- Passes a link's push into a crawler's leg.
- Leg: 19 mm square aluminium tube with a 2 mm wall. A slot in its inward face, 13.7 × 3.7 mm with round ends, can locate the part.
- Link pin: 5.94 mm, parallel to that face and square to the leg, 8 mm off the face and level with the slot's middle. Its head is 10 mm across.
- Two link plates straddle the part, 3.9 mm apart inside. They swing from 58° to 125° to the leg.
- Force along the link: 320 N in use, 850 N on a weld bead.
- The six legs of a machine must match in pin position.
- 150 a year.

A flat plate between the links is enough, so the lug is laser-cut from 3.5 mm aluminium, with 0.2 mm of play to each link plate.

At 850 N the pin presses its hole with 850 / (6 × 3.5) = 40 MPa. Up to 850 × cos 55° = 490 N of that push runs along the leg, 8 mm above the weld. The foot is therefore 20 mm long: 490 × 8 / (3.5 × 20² / 6) = 17 MPa in the plate. The outer end is an arc of 10 mm radius that leaves 3 mm beyond the hole.

A tab 10 mm long drops 1.8 mm into the tube's slot and holds the lug square while both sides are welded. Welding pulls parts about, so the 6 mm pin hole is drilled and reamed afterwards, which keeps the legs alike.

The model, in OpenSCAD:

```openscad
// Lug.

$fn = 96;

PIN_HOLE = 6;
TUBE = 19;
TUBE_WALL = 2;
LUG_DROP = 17.5;
LUG_T = 3.5;
LUG_R = 10;
LUG_H = 14;
TAB_L = 10;
eps = 0.01;

module drill(d, spots, z0, z1) {
    for (p = spots)
        translate([p[0], p[1], z0 - eps])
            cylinder(d = d, h = z1 - z0 + 2 * eps);
}

// The pin is the origin, and the tube lies toward +y.
module lug_outline() {
    seat = LUG_DROP - TUBE / 2;
    centre = seat - LUG_H + LUG_R;
    tab = seat + TUBE_WALL - 0.2;
    steps = $fn / 2;

    polygon(concat(
        [for (i = [0 : steps])
            let (a = 180 + 180 * i / steps)
            [LUG_R * cos(a), centre + LUG_R * sin(a)]],
        [
            [LUG_R, seat],
            [TAB_L / 2, seat],
            [TAB_L / 2, tab],
            [-TAB_L / 2, tab],
            [-TAB_L / 2, seat],
            [-LUG_R, seat]
        ]
    ));
}

module lug() {
    difference() {
        linear_extrude(height = LUG_T) lug_outline();
        drill(PIN_HOLE, [[0, 0]], 0, LUG_T);
    }
}

lug();
```
